This cheek supports the far end of a robot's wrist shaft and closes the fork that carries the hand. Datum: the wrist axis and the forearm's mid-plane. The shaft is 10 mm thick and ends 35.2 mm out, with an M5 thread in its end. Its bearing's inner ring, 15 mm outside, ends 32 mm out, inside a 21 mm hole in a boss that reaches 33.5 mm. The fork's bridge ends 34 mm out, with two M4 threads 49.5 mm ahead of the axis and 20 mm above and below. The cheek is also the moving stop: it must meet 4 mm pins at 93° up and 86° down, which stand 31.1 mm behind and 30.5 mm above the axis, and 27.4 mm behind and 30.5 mm below. An all-metal inductive sensor, 33 mm out, reads it near the upper end. Torque peaks at 5 N m. 20 a year.

The pins settle the outline. For a straight flank to touch them at 93° and 86°, it has to run 27.5 mm from the axis, so the cheek is 55 mm high with a 27.5 mm radius behind. The lower pin pushes harder, as its force passes only 30.5 sin 86° - 27.4 cos 86° = 28.5 mm from the axis: at 5 N m that is about 5 / 0.0285 = 175 N, which a 5.5 mm thick plate takes on its edge.

The inner face is 34 mm out, flush on the bridge, 0.5 mm off the forearm's boss and 1 mm from the sensor. An all-metal sensor sees aluminium about as far off as steel.

A boss 15 mm across and 2 mm high reaches through the 21 mm hole to the bearing's inner ring and touches nothing else. The 10 mm bore goes 3.5 mm deep, so the shaft ends 0.3 mm short and the M5 screw clamps the cheek against the ring. I mill boss, bore and outline from 6061.

The part in CadQuery (millimetres):

```python
"""Far cheek."""

import cadquery as cq

CLEAR = {2.5: 2.9, 3: 3.4, 4: 4.5, 5: 5.5, 6: 6.6}
LEAD_IN = 0.5

B6000_BORE, B6000_WIDTH = 10, 8
TIP_HALF = 28
TIP_COVER_T = 4
TIP_FAR = TIP_COVER_T - TIP_HALF
FORK_IN, FORK_T, FORK_R, FORK_END, BRIDGE_T = 34, 5.5, 27.5, -55, 11
FORK_BOSS = 15
FORK_SCREWS = [(FORK_END + BRIDGE_T / 2, y) for y in (-20, 20)]

cheek = (
    cq.Workplane("XY", origin=(0, 0, -FORK_IN - FORK_T))
    .moveTo(0, -FORK_R)
    .threePointArc((FORK_R, 0), (0, FORK_R))
    .lineTo(FORK_END, FORK_R)
    .lineTo(FORK_END, -FORK_R)
    .close()
    .extrude(FORK_T)
    .faces("<Z")
    .edges()
    .chamfer(LEAD_IN)
)

boss = (
    cq.Workplane("XY", origin=(0, 0, -FORK_IN))
    .circle(FORK_BOSS / 2)
    .extrude(FORK_IN + TIP_FAR - B6000_WIDTH)
)

result = (
    cheek.union(boss)
    .faces(">Z")
    .workplane(origin=(0, 0, 0))
    .cboreHole(CLEAR[5], B6000_BORE, 3.5)
    .faces(">Z")
    .edges(cq.selectors.RadiusNthSelector(0))
    .chamfer(LEAD_IN)
    .faces(">Z")
    .workplane(origin=(0, 0, 0))
    .pushPoints(FORK_SCREWS)
    .hole(CLEAR[4])
)
```
